- Purpose: to fasten the rubber bladder and braided sleeve of an air muscle permanently to its lower end plug.
- Plug, measured from its outer face toward the muscle: a 10.08 mm land to 4.1 mm, then a 9.3 mm land from 4.5 to 7.5 mm, then a bead 11.5 mm across. Outside that face is a head 8 mm across.
- On the first land lies only the braid, 0.5 mm thick. On the second lie the bladder, also 0.5 mm thick, and the braid over it.
- Pull: up to 450 N along the muscle at 4 bar.
- Room: a flat wall runs about 9 mm from the muscle's axis. With the arm straight, a 38 mm tube that crosses behind the muscle comes within 7.9 mm of the axis, 7.5 mm from the plug's outer face. A pivot fork begins 1 mm beyond the plug's outer face.
- The muscle is assembled once and replaced whole.
- Needed: 10 a year.

A hose clamp's screw housing reaches about 11 mm from the axis, so beside a wall at 9 mm it would have to stay turned away. A plain ring crimped all round stays within 7.3 mm, and clears the tube by about 1.6 mm.

I turn it from 6061 in the softer T4 temper, since it must shrink without cracking. It starts with an 11.8 mm bore and slips over the plug's 8 mm head and the braid. A split round die, bored to the ferrule's finished outside shape so that the thin ends close too, then brings it to an 11 mm bore and 14.6 mm outside, about 7 % smaller in the bore.

At that size it squeezes the braid by 0.08 mm across the first land, and bladder and braid together by 0.3 mm across the second. Its 7.5 mm length covers both lands and stops before the bead, which the pull draws the layers against.

The wall is 1.8 mm thick in the middle and tapers to 0.5 mm at each end, with the outer corners rounded to 4 mm.

The model, in OpenSCAD:

```openscad
// Biceps ferrule.

$fn = 96;

MEDIUM = [9, 10, 11];
CLAMP_W = 7.5;
FERRULE_WALL = 1.8;
ROUND_R = 4;
ARC_STEPS = 8;

size = MEDIUM;

// Points of an arc in the half section (radius, z).
function arc(centre, r, from, to) = [
    for (i = [0:ARC_STEPS])
        let (a = from + (to - from) * i / ARC_STEPS)
            centre + r * [cos(a), sin(a)]
];

// The outer side, top to bottom, with its two corners rounded.
function ferrule_profile(size) =
    let (
        r = size[2] / 2,
        slope = atan((FERRULE_WALL - 0.5) / 2.5),
        setback = ROUND_R * tan(slope / 2),
        x = r + FERRULE_WALL - ROUND_R
    )
    concat(
        [[r + 0.5, 0]],
        arc([x, -2.5 - setback], ROUND_R, slope, 0),
        arc([x, 2.5 - CLAMP_W + setback], ROUND_R, 0, -slope),
        [[r + 0.5, -CLAMP_W]]
    );

module barrel(points, bore) {
    rotate_extrude()
        polygon(concat(points, [[bore / 2, -CLAMP_W], [bore / 2, 0]]));
}

barrel(ferrule_profile(size), size[2]);
```
